Function: the tilting platform under a 25 g camera. Origin: tilt axis at the head's middle; x left, y rear, z up, in mm.

- **Tilt servo, hung under the platform:** case 23 long, y −16.9 to 6.1, reaching z = 6.1. It goes in from the left. Its lead, three wires 1.2 mm thick and 3.6 mm high together, leaves the rear end at x = −10.5, z = 0. The right faces of its lugs lie at x = 1.2, with holes at y = 8.6 and −19.4, z = 0.
- **Right pivot:** a fixed 4 mm peg on the tilt axis, from x = −16.5 to −19.3.
- **Side frames:** their tops reach z = 4.8.
- **Camera foot:** a hollow arch that drops over your part, 40 wide about x = −2. Its front wall's inside is at y = −31, and its rear is open below z = 8. It needs a seat at z = 16.4, with 2 mm screws from below at x = −11.5 and 7.5, y = −12.5. Midway between them a rubber plug, 9 mm across, stands on the seat and is squeezed by about 1 mm under the camera's ball.

The servo stalls at 0.18 N m. Travel is 90° backwards. Dry indoor use, 3,000 a year.

The servo below and the camera above both fasten here, so the base shape is a plate between them: 36 × 40 mm and 1.8 mm thick, from z = 6.2. That clears the servo by 0.1 mm and the frame tops by 1.4 mm.

Two posts hang down to the lug holes. Each is 4.5 mm long, so they stand 23.5 mm apart and the 23 mm case slides in with 0.25 mm at each end. The lead is too thick for that gap, so the servo comes in from the left 6 mm low, where the lead passes under the rear post's end at z = −3, and is then lifted to its holes. At stall each lug screw carries 0.18 / 0.028 = 6.4 N, along the post rather than across it.

On the right an ear 2.2 mm thick turns on the peg, with a 4.25 mm hole and about 2.3 mm of wall round it.

A saddle, 28 × 10.5 mm at its foot, lifts the seat to z = 16.4. It is hollow with 1.6 mm walls, which avoids a thick lump and lets the screws in from below. The part is moulded in ABS, with side pins for the cross holes.

The part in CadQuery (millimetres):

```python
"""Cradle. Its origin lies on the tilt axis."""

import math
import cadquery as cq

PILOT_2 = 1.6
CLEAR_2 = 2.2
SERVO_L = 23
SERVO_END = 6.1
LUG_TOP = 11.3
LUG_T = 2.5
LUG_HOLES = 28
SERVO_MID = SERVO_L / 2 - SERVO_END
HORN_T = 1.5
HORN_WEB = 1
DRAFT, LEAST_DRAFT = 1, 0.6
FRAME_WALL = 2
FRAME_X = 16.5
SERVO_PLAY = 0.25
PEG_D = 4
TILT_TIP_X = FRAME_X - FRAME_WALL + HORN_T - HORN_WEB
HEAD_X = -2
CRADLE_W, CRADLE_FRONT, CRADLE_REAR, CRADLE_Z, CRADLE_T = 36, -28.5, 11.5, 6.2, 1.8
CRADLE_TOP = CRADLE_Z + CRADLE_T
POST_W, POST_DROP = 4, 3
POST_L = LUG_HOLES - SERVO_L - 2 * SERVO_PLAY  # the servo slides in between the posts
POST_X = TILT_TIP_X - LUG_TOP - LUG_T
POST_Y = (-SERVO_MID + LUG_HOLES / 2, -SERVO_MID - LUG_HOLES / 2)
EAR_X, EAR_T, EAR_R, EAR_HOLE_D = -FRAME_X - 0.3, 2.2, 4.4, PEG_D + 0.25
BALL_Y = -12.5
TOWER_W, TOWER_L, TOWER_TOP, TOWER_WALL, CLIP_SCREWS = 28, 10.5, 16.4, 1.6, 19


def slope(length, angle=DRAFT):
    return length * math.tan(math.radians(angle))


def both(size):
    return (-size / 2, size / 2)


def rounded_rect(width, length, radius):
    return cq.Sketch().rect(width, length).vertices().fillet(radius)


CLIP_SCREW_AT = [(HEAD_X + x, BALL_Y) for x in both(CLIP_SCREWS)]

cradle = (
    cq.Workplane("XY", origin=(HEAD_X - CRADLE_W / 2, CRADLE_FRONT, CRADLE_Z))
    .box(CRADLE_W, CRADLE_REAR - CRADLE_FRONT, CRADLE_T, centered=False)
    .edges("|Z and <Y")
    .fillet(6)
    .edges("|Z and >Y")
    .fillet(1)
)

# hollow saddle for the camera's clip
tower = (
    cq.Workplane("XY", origin=(HEAD_X, BALL_Y, CRADLE_TOP))
    .placeSketch(rounded_rect(TOWER_W, TOWER_L, 2.4))
    .extrude(TOWER_TOP - CRADLE_TOP, taper=DRAFT)
)
hollow = (
    cq.Workplane("XY", origin=(HEAD_X, BALL_Y, CRADLE_Z))
    .placeSketch(rounded_rect(TOWER_W - 2 * TOWER_WALL, TOWER_L - 2 * TOWER_WALL, 0.8))
    .extrude(TOWER_TOP - TOWER_WALL - CRADLE_Z, taper=DRAFT)
)
clip_holes = (
    cq.Workplane("XY", origin=(0, 0, CRADLE_Z))
    .pushPoints(CLIP_SCREW_AT)
    .circle(CLEAR_2 / 2)
    .extrude(TOWER_TOP - CRADLE_Z)
)
cradle = cradle.union(tower).cut(hollow).cut(clip_holes)

# posts for the tilt servo's lugs
posts = (
    cq.Workplane("YX", origin=(0, 0, CRADLE_Z))
    .pushPoints([(y, POST_X - POST_W / 2 + 0.04) for y in POST_Y])
    .rect(POST_L, POST_W)
    .extrude(CRADLE_Z + POST_DROP, taper=LEAST_DRAFT)
)
pilot_holes = (
    cq.Workplane("YZ", origin=(POST_X - POST_W - 1, 0, 0))
    .pushPoints([(y, 0) for y in POST_Y])
    .circle(PILOT_2 / 2)
    .extrude(POST_W + 2)
)
cradle = cradle.union(posts).cut(pilot_holes)

# pivot ear
lean = slope(CRADLE_Z + EAR_R, LEAST_DRAFT)
ear_section = (
    cq.Workplane("XZ")
    .polyline([
        (EAR_X, CRADLE_Z),
        (EAR_X - EAR_T, CRADLE_Z),
        (EAR_X - EAR_T + lean, -EAR_R),
        (EAR_X - lean, -EAR_R),
    ])
    .close()
    .extrude(20, both=True)
)
ear = (
    cq.Workplane("YZ", origin=(EAR_X, 0, 0))
    .circle(EAR_R)
    .extrude(-EAR_T)
    .polyline([(-13, CRADLE_Z), (-2.8, -3.3), (EAR_R - 0.1, -0.8), (6.5, CRADLE_Z)])
    .close()
    .extrude(-EAR_T)
    .moveTo(0, 0)
    .circle(EAR_HOLE_D / 2)
    .cutThruAll()
    .intersect(ear_section)
)

result = cradle.union(ear)
```
